- The piece on which a finger presses to work a trumpet valve. It also ends the stroke.
- Screws to an aluminium stem, 5.8 mm across, whose flat end has an M3 x 0.5 hole threaded 6 mm deep.
- With the valve up, a rubber ring lies 16 mm below the stem's end: 9 mm inside, 19 mm outside. The button must land on it squarely and quietly.
- Buttons stand 24 mm apart.
- Normal force 3 N; allow 20 N from a hard press, up to 7 mm off centre.
- Sweat and constant rubbing; low nickel release.
- 60,000 a year, three per instrument.

The fingertip wants a broad, smooth disc, and the rubber ring wants a flat face beneath it. Both come from one turning in free-cutting C360 brass, silver-plated for the skin.

The disc is 16.8 mm across and 3.5 mm high, which leaves 7.2 mm to the next button. Its underside is flat to 15.4 mm, so it covers most of the 9 to 19 mm rubber ring. All outer edges are rounded, by 0.7 to 0.8 mm at the rims.

An M3 x 0.5 stud, 5 mm long, is turned in one with it. A 1 mm relief, 2.3 mm across, lets the disc seat on the stem's end. With 20 N at 7 mm, the disc tips about the stem's edge and pulls the stud with 20 x 4.1/2.9 = 28 N, or 7 MPa in the relief. The thread is cut 0.1 mm under size, for the silver.

The model, in CadQuery:

```python
"""Button."""

import cadquery as cq

STUD_D = 3
STUD_L = 5
STUD_ROOT = 2.3
BUTTON = [(1.15, -STUD_L), (STUD_D / 2, 0.35 - STUD_L), (STUD_D / 2, 0), (8.4, 0, 0.7), (8.4, 1.7, 0.7), (7.8, 2.1, 0.3), (7.7, 3.5, 0.8)]


def half_section(profile):
    """The face between a profile and the z axis, ready to revolve."""
    start = (0, profile[0][1])
    sketch = cq.Sketch().polygon([start, *[corner[:2] for corner in profile], (0, profile[-1][1]), start])
    for r, z, *radius in profile:
        if radius:
            sketch = sketch.vertices(cq.selectors.NearestToPointSelector((r, z, 0))).fillet(radius[0]).reset()
    return sketch


def relief(d, z0, z1):
    """The undercut at the end of an outside thread, down to diameter d."""
    return cq.Workplane("XY").workplane(offset=z0).circle(d).circle(d / 2).extrude(z1 - z0)


result = (
    cq.Workplane("XZ")
    .placeSketch(half_section(BUTTON))
    .revolve(360, (0, 0, 0), (0, 1, 0))
    .cut(relief(STUD_ROOT, -1, 0))
)
```
